A radio antenna stands on the robot's sheet-metal hood and needs a weatherproof cover that radio passes. A second, flat antenna sits on top of that cover.

Measure from the first screw, on the hood's deck. All sizes are x, y.
- M4 nuts in the deck: (0, 0), (0, 84), (98, 84), (149, 0).
- Antenna below: 46 across, 30 high, at (31, 41). Its lead goes down at (66, 38) through a 20 mm hole.
- Antenna on top: 60 across, glued on at (72, 45), with its lead into the cover.
- Sun and rain make the air inside swell and shrink. Two stick-on vents, 22 across, must let it breathe.
- Free deck: x −30 to 190, y −20 to 130, less the corner beyond x + y = 245.

20 a year, and no money for a mould.

Metal would screen the antenna, and 20 covers don't pay for a mould, so this is printed in PA12 powder. Printing also lets posts, walls and roof come out as one piece.

The cap is 167 by 102 and 44 high, with 3 mm walls and roof, which leaves 11 mm above the inner antenna. One corner is cut at 45°, along the deck's own slanted edge. Four posts, 13 across, carry the screws' pull straight down to the deck, so the thin roof isn't bent. The screw heads sit 2 mm deep in it.

The upper antenna's lead goes through an 8 mm hole beneath it, which its glued base covers. Two 12 mm holes in the long side take the vents. They are in an upright wall, where water runs off. A shallow groove runs round the cap near its top.

The cap is bedded on a 3 mm bead of neutral-cure silicone all round under the walls, with a dab under each screw head. Rain would creep in under bare walls, and past the screws, which have 0.5 mm of play in their 4.5 mm holes. The screws are tightened while the silicone is wet, so the posts still come down on the deck. This kind gives off no acid that would corrode the metal. To take the cap off, the bead is cut with a knife, and a new one is laid afterwards.

The model, in CadQuery:

```python
"""Right antenna cap. Its foot is at z = 0, and the first screw, from which the brief measures, at x 214, y 67."""

import math
import cadquery as cq

CLEARANCE = {3: 3.4, 4: 4.5, 5: 5.5, 6: 6.6, 8: 9, 10: 11, 12: 13.5}
COUNTERBORE = {3: 6.5, 4: 8, 5: 9.5, 6: 11, 8: 14, 10: 17, 12: 20}


def tan(degrees):
    return math.tan(math.radians(degrees))


def grid(xs, ys):
    return [(x, y) for x in xs for y in ys]


CAP_X, CAP_Y, CAP_CORNER, CAP_H, CAP_WALL, CAP_SEAM = (205, 372), (58, 160), 56, 44, 3, 38
CAP_SCREWS = [(214, 67), (214, 151), (312, 151), (363, 67)]
CAP_SCREW_SINK = 2
CAP_VENTS = grid([312, 340], [20])
PUCK = (286, 112)


def plan(t, r):
    """The cap's outline, t inside its outer face, with its corners rounded by r."""
    (x0, x1), (y0, y1), c = CAP_X, CAP_Y, CAP_CORNER
    points = [
        (x0 + t, y0 + t),
        (x1 - t, y0 + t),
        (x1 - t, y1 - c - t * tan(22.5)),
        (x1 - c - t * tan(22.5), y1 - t),
        (x0 + t, y1 - t),
    ]
    return cq.Sketch().polygon(points + points[:1]).vertices().fillet(r)


def level(z):
    return cq.Workplane("XY", origin=(0, 0, z))


# the seam round its top
seam = (
    level(CAP_SEAM).placeSketch(plan(-1, 9)).extrude(1)
    .cut(level(CAP_SEAM).placeSketch(plan(0.6, 7.4)).extrude(1))
)

# the walls that stay are bedded in silicone on the deck
hollow = level(0).placeSketch(plan(CAP_WALL, 8 - CAP_WALL)).extrude(CAP_H - CAP_WALL)

posts = level(0).pushPoints(CAP_SCREWS).circle(13 / 2).extrude(CAP_H - 1)

vents = (
    cq.Workplane("XZ", origin=(0, CAP_Y[0], 0))
    .pushPoints(CAP_VENTS)
    .circle(12 / 2)
    .extrude(-CAP_WALL)
)

result = (
    level(0)
    .placeSketch(plan(0, 8))
    .extrude(CAP_H)
    .faces(">Z")
    .edges()
    .fillet(2)
    .cut(seam)
    .cut(hollow)
    .union(posts)
    .faces(">Z")
    .workplane(origin=(0, 0, CAP_H))
    .pushPoints(CAP_SCREWS)
    .cboreHole(CLEARANCE[4], COUNTERBORE[4], CAP_SCREW_SINK)
    .faces(">Z")
    .workplane(origin=(0, 0, CAP_H))
    .pushPoints([PUCK])
    .hole(8, CAP_WALL)
    .cut(vents)
)
```
